Fitters lift a 41 kg vacuum pump onto its frame with a workshop hoist, and this is the eye they hook into.

It is screwed to the upright rear face of the motor adaptor. Heights are from the shaft axis. The face is flat from 62 mm, where a round motor flange stands out, up to the adaptor's top edge at 117.5 mm. Two M8 threads lie at 107 mm, 16 mm to either side of the centre line. A hose block comes to within 34 mm of that line on one side. A hook up to 20 mm thick must pass through from front to rear, above the adaptor.

The eye sits behind the pump's centre of mass. On the eye alone the pump hangs 33° front down, and the hook then also pulls the eye rearward, off the face. Design for 800 N, twice the weight, both straight up and at 33°. The pump stands indoors. We make 3,000 a year.

A flat plate is enough, because the adaptor's face already stands upright. It is laser cut from 4 mm S355 and painted, with no bend or weld.

The 22 mm hole passes the 20 mm hook. Its lower edge is at 121 mm, 3.5 mm above the adaptor. The rounded peak leaves 3.7 mm of steel over the hole. Taken as a bar as long as the hole is wide and built in at both ends, that strip sees 800 × 22 / 8 / (4 × 3.7² / 6) = 240 MPa. For the straight pull S235 would be at its limit; S355 leaves a factor of 1.5.

At 33° the rearward pull is 800 × sin 33° = 436 N, acting 36 mm above the screws. Across the two 9 mm screw holes the 60 mm wide plate bends with 436 × 36 / (42 × 4² / 6) = 140 MPa.

The strip over the hole has the harder time at 33°, as it bends upward and rearward at once. The upward pull is 800 × cos 33° = 671 N, and the strip's corners see 671 × 22 / 8 / (4 × 3.7² / 6) + 436 × 22 / 8 / (3.7 × 4² / 6) = 324 MPa. S235 would yield; S355 holds with a factor of only 1.1, on a load that is already twice the weight.

The plate runs on to 25 mm below the screws, where its lower edge props against the adaptor. Each screw then holds 436 × 61 / 25 / 2 = 530 N, little for an M8.

The model, in OpenSCAD:

```openscad
// Lifting plate.

$fn = 96;

SIDES = [-1, 1];
EYE_V = 132;
EYE_D = 22;
EYE_R = 15;
EYE_W = 60;
EYE_T = 4;
EYE_LOW = 82;
EYE_SCREWS = [for (s = SIDES) [s * 16, 107]];

corner_r = 4;
screw_d = 9;
peak = EYE_V + 18;
shoulder = EYE_V - 3;
slope = atan((peak - shoulder) / (EYE_W / 2));
eps = 0.01;

// Height at x of the centre of a circle of radius r that touches the sloped edge
function under_slope(x, r) = peak - x * tan(slope) - r / cos(slope);

module outline() {
    corner_x = EYE_W / 2 - corner_r;
    hull() {
        for (s = SIDES) {
            translate([s * corner_x, EYE_LOW + corner_r]) circle(corner_r);
            translate([s * corner_x, under_slope(corner_x, corner_r)]) circle(corner_r);
        }
        translate([0, under_slope(0, EYE_R)]) circle(EYE_R);
    }
}

module plate() {
    difference() {
        linear_extrude(EYE_T) outline();
        translate([0, EYE_V, -eps]) cylinder(d = EYE_D, h = EYE_T + 2 * eps);
        for (p = EYE_SCREWS)
            translate([p[0], p[1], -eps]) cylinder(d = screw_d, h = EYE_T + 2 * eps);
    }
}

plate();
```
